The round plastic cover of a robot's base comes in a front and a rear half, which meet at each side. Screws from the rear draw the halves together. This block sits inside the front half and receives one screw.

- Front half: ABS, inner radius 247 mm, ending at the seam plane through the robot's axis.
- Screw: M3, level. It crosses the seam plane 231.6 mm from the axis, 9 degrees off square, running inward toward the front.
- The rear half's block ends in a face square to the screw at that crossing; the screw stands 6 mm out of it.
- Load: 300 N of screw tension.
- Dealers open the seam at every service.
- Two heights on each side of the robot: 400 a year. A single shape for left and right saves a spare part.

The screw pulls about 15 mm inside the wall that holds the block, so it tries to peel the block off. The foot's length decides this. Bonded over about 40 x 20 mm, it sees 300 x 15.5 / 5,333 = 0.9 MPa of peel; half the length would give four times that.

The block is full depth only near the screw. From 10 mm ahead of the mating face it tapers to about 3 mm at its far end, which saves powder and spreads the pull into the cover.

PA12, sintered, takes the cover's curve and the 9 degree face in one piece. Nylon threads would wear with repeated service, so a 4 mm bore takes a heat-set brass M3 insert. It is 8 mm deep, for 5 mm of insert and room for the screw's tip. At least 3.5 mm of wall surrounds it.

Upper and lower halves are alike, so the block simply turns over for the other side.

CAD program (CadQuery, mm):

```python
"""Front seam lug."""

import math
import cadquery as cq

BODY_R = 250
COVER_T = 3
SEAM_SLOT_ANGLE = 104
SEAM_SCREW_TURN = 9
LUG_H = 20
LUG_INSIDE = 5.5


def sin(degrees):
    return math.sin(math.radians(degrees))


def cos(degrees):
    return math.cos(math.radians(degrees))


def tan(degrees):
    return math.tan(math.radians(degrees))


def polar(radius, angle):
    return radius * cos(angle), radius * sin(angle)


SEAM_SLOT = polar(BODY_R - COVER_T / 2, SEAM_SLOT_ANGLE)
SEAM_FACE = cq.Plane(
    origin=(0, SEAM_SLOT[1] + SEAM_SLOT[0] * tan(SEAM_SCREW_TURN), 0),
    xDir=(*polar(1, 90 - SEAM_SCREW_TURN), 0),
    normal=(*polar(1, 180 - SEAM_SCREW_TURN), 0),
)
LUG_PLANE = cq.Plane(origin=SEAM_FACE.origin, xDir=SEAM_FACE.xDir, normal=(0, 0, 1))
corners = [(-LUG_INSIDE, 0), (-LUG_INSIDE, -10), (15, -40), (25, -40), (25, 0)]
bore = 4
start = 0
end = -8

cover_inside = cq.Workplane("XY").circle(BODY_R - COVER_T - 0.05).extrude(LUG_H, both=True)
screw_hole = cq.Workplane(SEAM_FACE).workplane(offset=start).circle(bore / 2).extrude(end - start)

lug = (
    cq.Workplane(LUG_PLANE)
    .polyline(corners)
    .close()
    .extrude(LUG_H / 2, both=True)
    .intersect(cover_inside)
    .cut(screw_hole)
)

result = lug
```
